- Closes one end of an alumina tube in a vacuum interrupter and anchors the bellows through which the stem moves.
- Datum: the cap's outer face.
- Tube: end face 10.5 mm from the datum, 71 mm bore, 79 mm outside, metallised. A 0.1 mm braze ring lies between.
- Bellows, on the vacuum side: 33 mm bore with a plain cuff 2.5 mm long, brazed airtight.
- A plastic guide, 30.5 mm across, passes through the middle with air round it.
- A 47.5 mm steel retainer is brazed centrally on the outer face, and a field shield with a 58 mm body on the inner.
- Load: atmospheric pressure, and up to 30 N m and a 400 N outward pull through the retainer.
- Two furnace cycles, near 870 and 800 °C. The ceramic must not crack on cooling.

Cooling from the braze decides the material. Kovar shrinks nearly as alumina does; ordinary steel would shrink more and strain the joint. The cap is drawn from 1 mm sheet as a cup 75.5 mm across and 10.4 high, and its rim stands edge-on near the middle of the ceramic wall. A thin rim can flex and take up what mismatch remains, where a flat flange would pull on the ceramic.

In the middle I draw a neck inward. Outside it measures 32.9 mm, so the 33 mm bellows slips over it with a brazing gap, and it stands 2.5 mm above the floor, the full length of the cuff. Inside it is 30.9 mm, which clears the 30.5 mm guide.

The neck has a 0.8 mm radius at its root and 1.8 at its entry, and the outer corner has 4 mm, all for the press. The rim is ground flat after trimming, since the seal depends on it, and the cap is nickel-plated for brazing.

The model, in OpenSCAD:

```openscad
// Moving cap.

$fn = 180;

BRAZE_GAP = 0.1;
BODY_H = 178;
ENVELOPE_H = 157;
SEAL_T = 0.1;
CAP_D = 75.5;
CAP_R = 4;
CAP_H = (BODY_H - ENVELOPE_H) / 2 - SEAL_T;
CAP_T = 1;
BEND_R = 0.8;
BELLOWS_BORE = 33;
CUFF_H = 2.5;
CUFF_SEAT = BELLOWS_BORE - BRAZE_GAP;

// Points of an arc about c, from angle a0 to a1
function arc(c, r, a0, a1, n = 16) =
    [for (i = [0 : n]) let (a = a0 + (a1 - a0) * i / n) c + r * [cos(a), sin(a)]];

// Both faces of the sheet bend about the same centre
wall_bend = [CAP_D / 2 - CAP_R, CAP_R];
neck_bend = [CUFF_SEAT / 2 + BEND_R, CAP_T + BEND_R];

rotate_extrude()
    polygon(concat(
        // underside, from the bore to the rim
        arc(neck_bend, BEND_R + CAP_T, 180, 270),
        arc(wall_bend, CAP_R, 270, 360),
        [[CAP_D / 2, CAP_H], [CAP_D / 2 - CAP_T, CAP_H]],
        // inside of the cup, back to the neck
        arc(wall_bend, CAP_R - CAP_T, 360, 270),
        arc(neck_bend, BEND_R, 270, 180),
        // neck for the bellows' outer cuff
        [[CUFF_SEAT / 2, CAP_T + CUFF_H], [CUFF_SEAT / 2 - CAP_T, CAP_T + CUFF_H]]
    ));
```
